Two small spindles in an air drill are driven side by side from one idler, and each needs a gear.
- The idler has 24 teeth of module 0.8, 20 degrees, 8.2 mm wide. It lies 16.4 mm from the spindle's axis.
- The spindle's seat is 5.01 mm across, with a parallel key 2 mm wide and 6 mm long that stands 0.8 mm proud.
- Ahead of the gear lies a shim, behind it a thrust washer 15 mm across, with 8.0 mm between them.
- Drill thrust of up to 445 N passes from the spindle's shoulder through the gear into that washer.
- Worst torque is 1 N m, at stall; running speed is about 6,200 rpm, in grease.
- 2,000 a year.

Centre distance settles the tooth count: 2 × 16.4 / 0.8 − 24 = 17. That is about the fewest a standard 20 degree tooth can have without being undercut, so no profile shift is needed.

At stall the tooth force is 1,000 / 6.8 = 147 N. Spread over the 7.9 mm width with a form factor of 0.3, it bends the tooth with 147 / (0.8 × 7.9 × 0.3) = 78 MPa. Strength isn't the problem; wear at 6,200 rpm is. So the gear is hobbed from 16MnCr5 and case hardened, and its 5 mm bore is ground afterwards to press onto the seat.

The keyway is broached right through, 2 mm wide and 1 mm deep, which leaves 2.3 mm of metal below the tooth roots. There is no hub. Both faces are flat and the full width is tooth, since the rear face has to back the thrust washer. The width leaves 0.1 mm free in the space.

CAD program (CadQuery, mm):

```python
"""Spindle gear."""

from math import acos, cos, degrees, pi, radians, sin, tan
import cadquery as cq


def polar(r, angle):
    return r * cos(radians(angle)), r * sin(radians(angle))


BACKLASH = 0.05
HEAD_MODULE = 0.8
SPINDLE_TEETH = 17
SPINDLE_GEAR_W = 7.9
SPINDLE_GEAR_BORE = 5
KEY_W = 2
KEY_IN_HUB = 1


def teeth(module, count, tip=1, root=1.25, thinner=BACKLASH):
    """The outline of a 20 degree involute gear, with a tooth on its x axis."""
    pitch = module * count / 2
    base, low, high = pitch * cos(radians(20)), pitch - root * module, pitch + tip * module

    def involute(r):
        a = acos(min(1, base / r))
        return tan(a) - a

    def side(r):
        return degrees((pi * module / 2 - thinner) / (2 * pitch) + involute(pitch) - involute(r))

    outline = cq.Workplane("XY").moveTo(*polar(low, -side(low)))
    for middle in (k * 360 / count for k in range(count)):
        outline = (
            outline
            .lineTo(*polar(base, middle - side(base)))
            .threePointArc(polar(pitch, middle - side(pitch)), polar(high, middle - side(high)))
            .threePointArc(polar(high, middle), polar(high, middle + side(high)))
            .threePointArc(polar(pitch, middle + side(pitch)), polar(base, middle + side(base)))
            .lineTo(*polar(low, middle + side(low)))
            .threePointArc(polar(low, middle + 180 / count), polar(low, middle + 360 / count - side(low)))
        )
    return outline.close()


width = SPINDLE_GEAR_W
bore = SPINDLE_GEAR_BORE

keyway = cq.Workplane("XY").box(bore / 2 + KEY_IN_HUB, KEY_W, width, centered=(False, True, False))

gear = (
    teeth(HEAD_MODULE, SPINDLE_TEETH)
    .extrude(width)
    .cut(cq.Workplane("XY").circle(bore / 2).extrude(width))
    .cut(keyway)
)

result = gear
```
